A chain vise is tightened by a hand lever, and this is the threaded piece inside that lever. Datum: the front plate's outer face, z outward.

A fixed M6 carriage bolt comes through a 6.5 mm square hole in the plate and stands out 10.3 mm, or 10.7 with the vise closed. You run along it and press on the plate. The plastic lever has a twelve-point socket for a 10 mm hexagon, from z = 11.5 to 15.5, then a 1.5 mm web. It must pull outward 4.6 mm to be reset, against a spring 5.8 mm inside and 8.5 mm long, which is retained by an M3 x 6 screw with an 8 mm head.

A hand can put 100 N on the lever, 29 mm out: 2.9 N m. Grit gets everywhere. 50,000 a year.

The socket wants a 10 mm hexagon, so I start from hexagon bar and never mill a flat. Free-cutting steel 11SMnPb30 suits the turning and two tapped holes; zinc plating protects it.

From the plate outward, the hexagon runs to z = 15.5, the end of the lever's socket. A 5.5 mm stem then carries the spring and ends at 25.5 mm, where the retaining screw's head holds the spring at its 8.5 mm. Pulled 4.6 mm, the lever leaves the 4 mm of engagement and can turn.

The M6 thread is 12 mm deep, so the bolt's end at 10.7 mm never bottoms, with a relief behind it for the tap. A 7 mm countersink clears the run-out of the bolt's thread. The face on the plate is 9.6 mm across, chamfered so that the hexagon's corners don't dig in while it turns under load.

The model, in CadQuery:

```python
"""Lever core."""

import math

import cadquery as cq

HEX = {3: (5.5, 2.4, 2), 5: (8, 4.7, 3.5), 6: (10, 5.2, 4), 8: (13, 6.8, 5.3)}  # across flats, nut, bolt head
CORE_HEX = 15.5
CORE_L = 25.5
CORE_SEAT = 9.6
CORE_STEM = 5.5
CORE_M6 = 12
CORE_M3 = 7
CORE_SINK = 7  # the countersink clears the bolt's run-out


def turned(profile):
    """The profile (r, z) revolved about z."""
    return cq.Workplane("XZ").polyline(profile).close().revolve(360, (0, 0, 0), (0, 1, 0))


seat = turned([(0, 0), (CORE_SEAT / 2, 0), (6, 6 - CORE_SEAT / 2), (6, CORE_HEX), (0, CORE_HEX)])
stem = cq.Workplane("XY").workplane(offset=CORE_HEX).circle(CORE_STEM / 2).extrude(CORE_L - CORE_HEX)
bore = turned([
    (0, 0),
    (CORE_SINK / 2, 0),
    (3, CORE_SINK / 2 - 3),
    (3, CORE_M6),
    (2.5, CORE_M6),
    (2.5, CORE_M6 + 2),
    (1.25, CORE_M6 + 2.75),
    (1.25, CORE_L - CORE_M3),
    (1.5, CORE_L - CORE_M3),
    (1.5, CORE_L),
    (0, CORE_L),
])

core = (
    cq.Workplane("XY")
    .polygon(6, HEX[6][0] / math.cos(math.pi / 6))
    .extrude(CORE_HEX)
    .intersect(seat)
    .union(stem)
    .cut(bore)
)

result = core
```
